- Two per jack, 2,000 a year, one inside each side wall of a welded steel base.
- Each holds one end of the scissor's fixed pivot shaft, 24.9 mm in diameter, and must keep it from turning or sliding out.
- Datum: the shaft's axis. The floor's top is 37 mm below it and runs 116 mm inboard; the end wall is 99 mm outboard.
- The wall is 6 mm thick, and the shaft passes through it. The scissor arm turns 26 mm in from the wall's inner face.
- Above, the lowered table leaves 92 mm. Tools reach in from above before the table is fitted.
- Load: 53 kN level, toward the end wall; 59 kN when the relief valve opens.
- Greased, among grit and salt water.

A plain round boss would hand all its thrust to the thin wall. This one has a foot that stands on the floor and runs 55 mm inboard, ending in a toe 8 mm high, so the thrust goes into floor and wall together.

It is cut from 25 mm S355 plate, which welds readily and leaves 1 mm to the turning arm. Round the 25 mm bore the head is 40 mm across. At 59 kN the mean pressure is 59,000 / (25 x 24.9) = 95 MPa. The peak at the bore's skin is higher, and I expect slight local yielding there in the first full-pressure lift.

An M6 set screw enters from above and locks the shaft through 7.5 mm of thread. The bore is reamed after welding, together with the wall. The profile is the same from both faces, so one piece serves either side.

The model, in CadQuery:

```python
"""Pivot boss. Its foot leads the scissor's thrust into the floor as well as the wall."""

import math

import cadquery as cq

BASE_Z = 2
WALL_T = 6
PIVOT_BOSS_D = 40
PIVOT_BOSS_L = 25
PIVOT_FOOT_L, PIVOT_TOE_H = 55, 8  # the pivot boss stands on the floor
PIVOT_Z = 45
PIN_D = 25


def boss(outline, bore, length):
    """A welded boss, bored at the origin, with an M6 set screw hole toward +Y."""
    pin = cq.Workplane("XY").circle(bore / 2).extrude(length, both=True)
    screw = cq.Workplane("XZ").circle(3).extrude(-2 * bore)
    return (
        cq.Workplane("XY")
        .placeSketch(outline)
        .extrude(length / 2, both=True)
        .cut(pin)
        .cut(screw)
    )


r, low = PIVOT_BOSS_D / 2, BASE_Z + WALL_T - PIVOT_Z
s = (
    cq.Sketch()
    .circle(r)
    .polygon(
        [
            (-r, 0),
            (-r, low),
            (PIVOT_FOOT_L, low),
            (PIVOT_FOOT_L, low + PIVOT_TOE_H),
            (r * math.cos(math.radians(45)), r * math.sin(math.radians(45))),
            (-r, 0),
        ]
    )
    .clean()
)

result = boss(s, PIN_D, PIVOT_BOSS_L)
```
